Steering motors stick up out of open-topped channels on a rover, and pupils' fingers should not reach their terminals. This cover closes the channel round the motor. Take the steering axis at the channel's mid-height as datum. The channel is 38.1 mm wide outside and 33.5 mm inside, its rim is 19.05 mm up, and one end stops 19.05 mm from the axis. Both side walls have a 12.7 mm hole level with the datum. The 25 mm motor reaches 43.5 mm up, and its leads bend over at 51.5 mm. The cover must come off by hand, without tools, and survive knocks in dry weather up to 35 °C. Eighty a year are made.

To come off by hand the cap snaps into holes that the channel already has. Two tongues, 15 mm wide, reach down inside its walls, and barbs catch 0.7 mm deep in the 12.7 mm holes.

PLA breaks if it is bent too sharply, so a relief lets each tongue start 26 mm up and not at the rim. Bending 0.7 mm over 21 mm at 2.4 mm thickness strains it about 0.6%; from the rim it would be 1.3%. The tongues also taper.

A 42.4 mm wide base covers the channel's top to 42 mm behind the axis, where two lugs steady it. An apron hangs over the open end. The 41 mm round tower has 2.6 mm walls and rises to 100 mm, well past the leads.

It prints upside down on the tower's top, with support.

The model, in CadQuery:

```python
"""Motor cap. About the steering axis; the free end of the channel lies toward +y."""

import cadquery as cq

PITCH = 19.05
WALL = 2.3
INSIDE = PITCH - WALL
BARB = 0.7
CAP_D, CAP_TOP, CAP_WALL = 41, 100, 1.6
CAP_BASE, CAP_BASE_TOP, CAP_TAIL, CAP_APRON = 42.4, 28, 42, 8
TONGUE_ROOT, TONGUE_W, TONGUE_T = 26, 15, 2.4  # the tongue tapers to half its thickness

half, tongue = CAP_BASE / 2, INSIDE - 0.2
apron = half - PITCH - 0.2

base = cq.Workplane("XY", origin=(0, -CAP_TAIL, PITCH)).box(
    CAP_BASE, half + CAP_TAIL, CAP_BASE_TOP - PITCH, centered=(True, False, False)
)
skirt = cq.Workplane("XY", origin=(0, half - apron, CAP_APRON)).box(
    CAP_BASE, apron, PITCH - CAP_APRON, centered=(True, False, False)
)
cap = (
    cq.Workplane("XY", origin=(0, 0, PITCH))
    .circle(CAP_D / 2)
    .extrude(CAP_TOP - PITCH)
    .faces(">Z")
    .edges()
    .chamfer(2)
    .union(base)
    .union(skirt)
)

cap = cap.cut(
    cq.Workplane("XY", origin=(0, 0, PITCH))
    .circle(tongue - CAP_WALL)
    .extrude(CAP_BASE_TOP - PITCH)
)
cap = cap.cut(
    cq.Workplane("XY", origin=(0, 0, CAP_BASE_TOP))
    .circle((CAP_D - 2 * CAP_WALL - 2) / 2)
    .extrude(CAP_TOP - CAP_BASE_TOP - 2.4)
)

cap = cap.union(
    cq.Workplane("XY", origin=(0, 0, PITCH))
    .pushPoints([(side * (tongue - 1.5), 4 - CAP_TAIL) for side in (-1, 1)])
    .rect(3, 8)
    .extrude(-8)
)

# relief, so that the tongues are long enough to bend
cap = cap.cut(
    cq.Workplane("XY", origin=(0, 0, PITCH))
    .rect(2 * tongue + 2, TONGUE_W + 2)
    .extrude(TONGUE_ROOT - PITCH)
)

# tongues with barbs that snap into the channel's large holes
barb = (
    cq.Workplane("XZ")
    .polyline([(tongue, 1), (INSIDE + BARB, 4.6), (INSIDE + BARB, 5.2), (tongue, 6)])
    .close()
    .extrude(2, both=True)
)
snap = (
    cq.Workplane("XZ")
    .polyline([
        (tongue - TONGUE_T, CAP_BASE_TOP),
        (tongue - TONGUE_T, TONGUE_ROOT),
        (tongue - TONGUE_T / 2, -1),
        (tongue - 0.4, -1),
        (tongue, 0),
        (tongue, CAP_BASE_TOP),
    ])
    .close()
    .extrude(TONGUE_W / 2, both=True)
    .union(barb)
)

result = cap.union(snap).union(snap.mirror("YZ"))
```
